- Closes the top of a dispenser's hand sleeve, clamps the piston's mount there, and is what the palm presses. Heights are from the sleeve's outer shoulder, which is 40.6 mm across.
- The sleeve has a male thread, M34 x 1.5, from 2.3 to 10 mm.
- The mount's rim, 31 mm outside and 26.2 mm inside, ends at 13.1 mm. It must be clamped without play.
- A piston rod ends at 12.5 mm in the middle, and calibration may raise it by 0.55 mm.
- Up to 40 N, pressed or pulled, thousands of times.
- Unscrewed by hand for cleaning; 15 to 40 °C, steam at 121 °C.
- Quantity: 10,000 a year.

A hand-sized screw cap under 40 N suits PP. The blank is moulded with a plain bore, and the M34 x 1.5 thread is cut on the lathe. The outside is therefore plain and round, 39.5 mm across, so that a chuck can hold it.

The ceiling lies 12.9 mm above the lower edge. When it meets the mount's rim at 13.1 mm, the skirt still stands 0.2 mm off the shoulder, so the clamping force goes into the mount and not into the sleeve. The ceiling also stays 0.6 mm above the rod's normal end, enough for the 0.55 mm of calibration.

The thread takes the lower 10 mm. Above it the bore narrows to about 32.4 mm, which still clears the 31 mm rim. There is 2.75 mm of wall outside the thread at the lower edge and 2.6 mm at the thread's upper end, as the outside tapers, and the top is 2.4 mm thick. The upper edge is rounded by 2.2 mm, as the palm presses there.

CAD program (CadQuery, mm):

```python
"""Top cap. Heights are from its lower edge, which lies 0.2 mm above the sleeve's shoulder."""

import cadquery as cq

CAP_THREAD = 34
CAP_PITCH = 1.5
CAP_SEAT_H = 10
TOP_CAP_D = 39.5
TOP_CAP_H = 15.3
TOP_CAP_WALL = 2.4

r, root, ceiling = TOP_CAP_D / 2, CAP_THREAD / 2, TOP_CAP_H - TOP_CAP_WALL
core = root - 0.54 * CAP_PITCH
cap = (
    cq.Workplane("XZ")
    .polyline([(root, 0), (r, 0), (r - 0.25, TOP_CAP_H), (0, TOP_CAP_H), (0, ceiling),
               (core - 0.05, ceiling), (core, CAP_SEAT_H), (root, CAP_SEAT_H)])
    .close()
    .revolve(360, (0, 0), (0, 1))
)
cap = cap.edges("%CIRCLE").edges(">>Z[-2]").fillet(0.3)  # inside, round the ceiling
cap = cap.edges("%CIRCLE").edges(">Z").fillet(2.2)  # outside, round the top

result = cap
```
